In a two-stage planetary gearhead, this part collects the torque of the first stage's three planets and hands it to the second stage's sun. One gearhead takes one; 600 a year.

From the common axis:
- Three planet pins at 5.4 mm radius, 120° apart. Their press seats are 2.015 mm in diameter, and each has a 0.3 mm collar that rests on the rear face.
- The sun's spigot, 4.02 mm in diameter, on the axis, from the front.
- Ring gear around it: 15.72 mm across the tooth tips, standing still.
- Axial room: 3.0 mm between the bushes in front and those behind, including the pin collars and running play.

Load: 0.104 N m at overload, so 6.4 N on each pin, 1.9 mm from the rear face. Speed 4,000 rpm, in grease. There is no room for a bearing; the gears alone centre it.

A plain disc does the job. It is turned from 42CrMo4, 15.4 mm across and 2.5 mm thick. That leaves 0.16 mm to the ring gear's tips all round. Of the 3.0 mm axial room, the collars take 0.3 mm and 0.2 mm is left as play.

Position matters more than strength: 6.4 N at 1.9 mm is only 12 N mm on each pin. With no bearing, the disc floats until its three planets share the load evenly, and an error in pin position would make the disc and its sun run off centre. The central 4 mm hole and the three 2 mm holes are therefore reamed in one holding, while stock behind the disc still grips it. That stock is faced off last.

All four holes are press seats. There is 2.4 mm of steel between the central hole and each pin hole, and 1.3 mm outside the pins. The central hole is chamfered at both ends to lead in the spigot.

The model, in FreeCAD:

```python
"""First carrier."""

import FreeCAD as App
import Part
from FreeCAD import Vector

MODULE = 0.3
SUN_TEETH = 18
PLANET_TEETH = 18
ORBIT = MODULE * (SUN_TEETH + PLANET_TEETH) / 2
PLANET_ANGLES = (0, 120, 240)
PLATE_D = 15.4
PLATE_T = 2.5
PLATE_CHAMFER = 0.15
PIN_HOLE_D = 2
SUN_SEAT_D = 4
SUN_SEAT_CHAMFER = 0.2


def circles(shape, diameter):
    """The circular edges of the given diameter."""
    return [e for e in shape.Edges
            if isinstance(e.Curve, Part.Circle) and abs(e.Curve.Radius - diameter / 2) < 1e-6]


carrier = Part.makeCylinder(PLATE_D / 2, PLATE_T)
carrier = carrier.cut(Part.makeCylinder(SUN_SEAT_D / 2, PLATE_T + 2, Vector(0, 0, -1)))
carrier = carrier.makeChamfer(PLATE_CHAMFER, circles(carrier, PLATE_D))
carrier = carrier.makeChamfer(SUN_SEAT_CHAMFER, circles(carrier, SUN_SEAT_D))

pin_hole = Part.makeCylinder(PIN_HOLE_D / 2, PLATE_T + 2, Vector(ORBIT, 0, -1))
for angle in PLANET_ANGLES:
    carrier = carrier.cut(pin_hole.rotated(Vector(0, 0, 0), Vector(0, 0, 1), angle))

result = carrier
Part.show(result)
```
